A rubber safety edge wraps round the front of a driverless vehicle and stops it on contact. This part holds the edge to the chassis along its whole length, and lets a worn one be pulled off and replaced.

Datum: the chassis wall's outer face, at 52.5 above the floor.

- The wall is 701 wide with corner radii of 23.5. The edge runs across the front and 247.5 back along each side.
- The edge's back has a pocket 14 high and 6 deep. In it stands a foot with a neck 7.4 high and barbs 8.8 across, ending 3.0 from the wall. The barbs must catch 4.8 from the wall.
- The edge's 4 mm lead enters the wall through a 6 mm hole on the right, 8 from the end.
- Push from the front: 1.1 kN.
- Indoor use, 200 a year.

The same section is needed all the way round, so the part is an extruded C-profile in 6063, 14 mm high and 6 mm deep with 1.2 mm walls.

Its mouth is 7.6 mm. The edge's neck passes with 0.1 mm each side, and each barb catches 0.6 mm behind a lip. The mouth also lets a 5.7 mm M3 button head through. On the 1.2 mm back that head ends 2.85 mm from the wall, just under the foot.

The section's centroid lies 2.3 mm from the wall. The corners stretch the outer side by about 3.7/25.8 = 14%, so the profile is bent soft and aged to T6 afterwards. The holes are drilled after bending, where they can't distort or shift.

Eight screws hold it: four across the front and two along each side. A 6 mm hole near the right end passes the lead. A frontal push presses the rail onto the wall, so the screws mainly locate it. It is anodised black.

The part in build123d (millimetres):

```python
"""Front edge rail, drawn in its place on the vehicle.

The origin is on the floor under the vehicle; the nose points to -x, and the right is +y.
The rim is the chassis wall: its front face lies at x = -365.5, and the datum's height is z = 52.5.
"""

import math
from build123d import *

SIDES = (-1, 1)  # left, right
FORE = (-1, 0, 0)
AFT = (1, 0, 0)
CLEAR = {3: 3.4, 4: 4.5, 5: 5.5, 6: 6.6, 8: 9, 10: 11, 12: 13.5}  # ISO 273 clearance holes
SHELL_FRONT, SHELL_REAR, SHELL_Y, SHELL_R = -372, 360, 357, 30
RIM_INSET = 6.5  # the chassis rim lies so far inside the shell
GAP_FRONT, GAP_REAR = -118, 239  # the bumpers leave the wheels free
SILL_LOW = 62
BUMPER_LOW = 43
EDGE_RAIL_H = 14
EDGE_RAIL_DEEP = 6
EDGE_RAIL_T = 1.2
EDGE_RAIL_MOUTH = 7.6
EDGE_RAIL_Z = (BUMPER_LOW + SILL_LOW) / 2
EDGE_SCREW_Y, EDGE_SCREW_X = (-290, -120, 120, 290), {"front": (-310, -140), "rear": (262,)}
EDGE_LEAD_X, EDGE_LEAD_D = {"front": GAP_FRONT - 8, "rear": GAP_REAR + 8}, 6  # each edge has its lead at its right end and its resistor at the left one
RIM_FRONT, RIM_REAR, RIM_Y = SHELL_FRONT + RIM_INSET, SHELL_REAR - RIM_INSET, SHELL_Y - RIM_INSET
EDGE_SCREWS = {which: [((end, y, EDGE_RAIL_Z), out) for y in EDGE_SCREW_Y] + [((x, s * RIM_Y, EDGE_RAIL_Z), (0, s, 0)) for s in SIDES for x in EDGE_SCREW_X[which]]
               for which, end, out in (("front", RIM_FRONT, FORE), ("rear", RIM_REAR, AFT))}
EDGE_LEADS = {which: ((x, RIM_Y, EDGE_RAIL_Z), (0, 1, 0)) for which, x in EDGE_LEAD_X.items()}


def polygon(points, radii=None):
    """A closed polygon; radii rounds the corners whose numbers it names."""
    with BuildSketch(mode=Mode.PRIVATE) as shape:
        with BuildLine():
            Polyline(*points, close=True)
        make_face()
        for k, radius in (radii or {}).items():
            fillet(shape.vertices().sort_by_distance((*points[k], 0))[0], radius)
    return shape.sketch


def facing(at, way, x=None):
    """A place whose z points along way."""
    return Plane(origin=at, x_dir=x, z_dir=way).location


def run_round(shape, end, tip):
    """The section swept along the rim's face at x = end, round both corners and on to x = tip."""
    way = math.copysign(1, end)
    with BuildPart(mode=Mode.PRIVATE) as run:
        with BuildLine() as path:
            FilletPolyline((tip, -way * RIM_Y), (end, -way * RIM_Y), (end, way * RIM_Y), (tip, way * RIM_Y), radius=SHELL_R - RIM_INSET)
        with BuildSketch(Plane(origin=(tip, -way * RIM_Y, 0), x_dir=(0, -way, 0), z_dir=(-way, 0, 0))):
            add(shape)
        sweep(path=path.line)
    return run.part


def edge_rail_points():
    """The C-rail's section, outward from the rim and up from the floor."""
    t, deep, half = EDGE_RAIL_T, EDGE_RAIL_DEEP, EDGE_RAIL_H / 2
    upper = [(0, half), (deep, half), (deep, EDGE_RAIL_MOUTH / 2), (deep - t, EDGE_RAIL_MOUTH / 2), (deep - t, half - t), (t, half - t)]
    return [(u, EDGE_RAIL_Z + z) for u, z in upper] + [(u, EDGE_RAIL_Z - z) for u, z in upper[::-1]]


which = "front"
end = RIM_FRONT
tip = GAP_FRONT

with BuildPart() as rail:
    add(run_round(polygon(edge_rail_points()), end, tip))
    with Locations(*[facing(at, way) * Pos(0, 0, EDGE_RAIL_T) for at, way in EDGE_SCREWS[which]]):
        Hole(CLEAR[3] / 2, EDGE_RAIL_T)
    with Locations(facing(*EDGE_LEADS[which]) * Pos(0, 0, EDGE_RAIL_T)):
        Hole(EDGE_LEAD_D / 2, EDGE_RAIL_T)

result = rail.part
```
